Two 12 mm motor cables run through a robot's hollow forearm, beside a shaft that turns at up to 4,500 rpm. They need a guard along their way.

- Rear end: held in a plate 15.5 mm thick with a 48.1 mm bore, on the forearm's axis. Datum: the plate's rear face.
- Front end: the case of a hollow gearbox, whose rear face is 549 mm from the datum. Its bore is 50 mm; a turning gear begins 11 mm inside.
- Shaft: parallel, 62 mm off the axis, 25 mm in diameter, with a 40 mm pinion near the gearbox.
- The cables twist by 90 degrees either way as the wrist rolls, and must slide without chafing.
- Grease mist, vibration, no access once closed.
- 100 a year.

A stock tube does the whole job: 48 x 2 mm 6061-T6, sawn to 557 mm and glued into the plate. At 100 a year there is no reason to shape anything but the edges of its bore.

The length covers the 549 mm to the gearbox and 8 mm of its bore. The cables then meet no open gap, and the end stays 3 mm short of the turning gear.

The outside diameter leaves 1 mm all round in the 50 mm bore, so the front end needs no fixing and puts no load on the gearbox. That holds only if the tube is glued in straight: 0.1 mm of play in the plate's short bore lets the front end stray by nearly 4 mm. A jig must hold that end within 0.5 mm of the axis until the glue has set. Held at the plate only, the tube sags about 0.02 mm there under its own weight.

Inside, 44 mm gives two 12 mm cables room to twist around each other. On square sawn edges at the ends of the bore the cables would chafe as they twist and slide, so both edges are deburred and rounded to a 1 mm radius before the tube is glued in. That takes half of the 2 mm wall and leaves the outside whole for the plate. Outside, the tube clears the shaft by 25.5 mm and the pinion by 18 mm.

The model, in CadQuery:

```python
"""Cable tube."""

import cadquery as cq

FOREARM_L = 1220
ROLL_REDUCER_BACK = 55
ROLL_REDUCER_RISE = 40
HOUSING_Y = (-230, 215)
NECK_SEAT = 24
WRIST_BACK = 370
FOREARM_END = FOREARM_L - WRIST_BACK - ROLL_REDUCER_RISE
CABLE_TUBE = (48, 2)
BORE_ROUND = 1  # the cables twist and slide over both ends of the bore
STEADY_Y = HOUSING_Y[0] + NECK_SEAT
CABLE_TUBE_L = STEADY_Y + FOREARM_END - ROLL_REDUCER_BACK + 8
outside = CABLE_TUBE[0]
bore = CABLE_TUBE[0] - 2 * CABLE_TUBE[1]
length = CABLE_TUBE_L

result = (
    cq.Workplane("XY")
    .circle(outside / 2)
    .circle(bore / 2)
    .extrude(length)
    .edges("%CIRCLE")
    .edges(cq.selectors.RadiusNthSelector(0))
    .fillet(BORE_ROUND)
)
```
